- A free-running wheel on a pupil-built robot must stay on its axle; this part keeps it there.
- Axle: smooth plated steel, 3 mm thick, with no groove or thread. Its end stands 4.3 mm out of the wheel's hub.
- Hub face: 8.6 mm across, with a 3.2 mm bore. The wheel needs a few tenths of a millimetre of end play.
- The wheel's rim surrounds the place, 16 mm across inside.
- Side load: the robot pushed sideways, at most 3.7 N on one wheel.
- It goes on and comes off by hand, many times.
- 18,000 a year.

On a plain axle a push fit holds without tools. The bore is 2.9 mm on the 3 mm axle, so its wall stretches by 0.1 / 2.9 = 3.4 %. That would crack or slacken a stiff plastic such as ABS. Soft polyethylene takes it again and again, though the moulding's ±0.035 mm changes its grip by about a third.

The bore is blind and 4 mm deep. The axle's end stops against its floor, which leaves 0.3 mm between cap and hub without any measuring. A 0.3 mm lead-in helps it start.

At 8 mm across, the cap covers the hub's bore and leaves 4 mm all round inside the rim for fingernails. The pull to remove it is estimated at 10 to 30 N, well above the 3.7 N side load; this is to be tested.

The part in OpenSCAD (millimetres):

```openscad
// Hub cap.

$fn = 96;

LEAD_IN = 0.3;
CAP_D = 8;
CAP_L = 5.4;
CAP_GRIP = 4;
CAP_BORE = 2.9;

r = CAP_D / 2;
bore = CAP_BORE / 2;

// The half section (radius, height) of a round piece.
rotate_extrude()
    polygon([
        [0, CAP_GRIP],
        [bore, CAP_GRIP],
        [bore, LEAD_IN],
        [bore + LEAD_IN, 0],
        [r, 0],
        [r - 0.1, CAP_L],
        [2.35, CAP_L],
        [2.3, CAP_L + 1.2],
        [1.25, CAP_L + 1.2],
        [1.2, CAP_L - 0.2],
        [0, CAP_L - 0.2]
    ]);
```
